- Skeleton of a positive plate in a lead-acid car battery: it holds the active paste and carries its current to a strap.
- Datum: middle of the plate's lower edge, mm.
- The finished plate is 155 wide, 116 high and 1.7 thick. Paste must cover the skeleton on both faces.
- A strap, 22 wide and 6 thick, is cast round the top connection. It is centred 47.5 to one side, with its underside 121 up.
- Current: 107 A for 30 s, at no more than 7 A/mm².
- It stands in sulphuric acid, at the potential that corrodes lead most.
- 21 million a year. The first samples, for tool trials, must contain no lead.

At 21 million a year this wants to be punched from rolled strip. The working alloy is lead with 0.08% calcium and 1.5% tin; the lead-free samples are copper.

The strip is 1 mm, which leaves 0.35 of paste over each face of a 1.7 plate. The lug is 17 wide, so 107 A gives 6.3 A/mm². It rises 9 above the plate and reaches 4 into the strap.

Eight columns of nine windows, 17.2 × 9.3, let the paste join from both sides. The wires between them are 1.8 wide, more than the strip's thickness, so the punch has a sound land to cut. The side and bottom frames are 2.5. The top frame is 15.6, because the current of the whole plate gathers there on its way to the lug. The lug stands over a window, with no wire under it, so all 107 A reaches it through the frame on its two sides. A tenth row of windows leaves a frame of 4.5, so 2 × 4.5 mm², which gives at least 11.9 A/mm² where 7 is allowed, and more on the side where most of the plate lies. At 15.6 deep, the frame carries 107 A at 6.9 A/mm² even if all of it comes from one side. The paste's designer is asked for nine rows of plugs to match, which is 5% less paste than with ten. The paste has no windows to join through in the top frame, so before the punching tool is made, strips of the working alloy must be pasted and cured, to see that 0.35 holds on a blank face that deep. Window corners have a 0.6 radius.

The part in build123d (millimetres):

```python
"""Positive grid, drawn lying flat: Y runs up the plate, Z through its thickness."""

from build123d import *

PLATE_W, PLATE_H = 155, 116
POS_GRID_T = 1
COLUMNS, ROWS, WIRE, FRAME, TOP_FRAME, WINDOW_R, GRID_R = 8, 9, 1.8, 2.5, 15.6, 0.6, 1  # the top frame takes the whole current to the lug
WINDOW_W = (PLATE_W - 2 * FRAME + WIRE) / COLUMNS - WIRE
WINDOW_H = (PLATE_H - FRAME - TOP_FRAME + WIRE) / ROWS - WIRE
WINDOWS = [((c - (COLUMNS - 1) / 2) * (WINDOW_W + WIRE), FRAME + WINDOW_H / 2 + r * (WINDOW_H + WIRE)) for c in range(COLUMNS) for r in range(ROWS)]
LUG_X, LUG_W, LUG_H = 47.5, 17, 9


def grid_outline():
    x, left, right, top = PLATE_W / 2, LUG_X - LUG_W / 2, LUG_X + LUG_W / 2, PLATE_H + LUG_H
    return [(-x, 0), (x, 0), (x, PLATE_H), (right, PLATE_H), (right, top), (left, top), (left, PLATE_H), (-x, PLATE_H)]


thickness = POS_GRID_T

with BuildPart() as grid:
    with BuildSketch() as blank:
        Polygon(*grid_outline(), align=None)
        fillet(blank.vertices(), GRID_R)
        with Locations(WINDOWS):
            RectangleRounded(WINDOW_W, WINDOW_H, WINDOW_R, mode=Mode.SUBTRACT)
    extrude(amount=thickness / 2, both=True)

result = grid.part
```
